This part is the standing body of a palletizing robot's base. It carries a turning column and houses the cables that rise into it.

- Datum: the top of the foot plate, z = 0, and the vertical turning axis.
- It is welded to the foot plate below and to a flange of 620 mm outside diameter, whose underside lies at z = 276.
- A square cable box, 100 × 100 mm, enters radially with its centre at z = 62 and is welded in.
- Inside, a stop blade sweeps out to 293.3 mm radius.
- Overturning moment from above: 3.6 kN·m.
- In a runaway, a stop welded to the inner wall takes 90 kN tangentially at 268 mm radius.
- Indoors, with flour and fertiliser dust.
- 150 a year.

The flange sets the outside at 620 mm and the height at 276 mm. What is left to choose is the wall and how to make a ring this large. I cut a strip of 10 mm S235 by laser, window included, roll it and weld one seam opposite the window.

The inside is then 600 mm, which leaves 6.7 mm beside the sweeping blade. Strength is ample: 3.6 kN·m gives about 1.3 MPa in bending. The runaway's 90 kN × 0.268 m = 24 kN·m gives about 4 MPa in shear round the ring. The wall's thickness mainly serves the welds and the local load at the stop.

The window is cut square in the flat strip, so its sides turn radial when the strip is rolled. I size it at the inner wall, where it is narrowest: 102 mm across for the 100 mm box. It is 102 mm high as well. The box is cold-formed square tube, which may measure 100.8 mm: a closer window, 100.1 mm high and 100.6 mm across, would be 0.7 mm too low and 0.2 mm too narrow for it. At 102 mm the largest box keeps 0.6 mm on each side, and the weld closes the gap.

The model, in CadQuery:

```python
"""Drum."""

import math
import cadquery as cq

INLET_PLAY = 1  # on each side of the cable box, whose cold-formed tube may measure 100.8

FOOT_T = 20
DRUM_D, DRUM_T, DRUM_H = 620, 10, 276
INLET = 100
INLET_Z = 82
INLET_WINDOW = math.degrees(math.asin((INLET / 2 + INLET_PLAY) / (DRUM_D / 2 - DRUM_T)))  # half its angle in the drum


def make_drum():
    """Rolled from plate and seam-welded; the window on +x takes the inlet box."""
    spread = DRUM_D * math.tan(math.radians(INLET_WINDOW))
    window = (
        cq.Workplane("XY")
        .workplane(offset=INLET_Z - FOOT_T)
        .polyline([(0, 0), (DRUM_D, -spread), (DRUM_D, spread)])
        .close()
        .extrude(INLET / 2 + INLET_PLAY, both=True)
    )
    return (
        cq.Workplane("XY")
        .circle(DRUM_D / 2)
        .circle(DRUM_D / 2 - DRUM_T)
        .extrude(DRUM_H)
        .cut(window)
    )


result = make_drum()
```
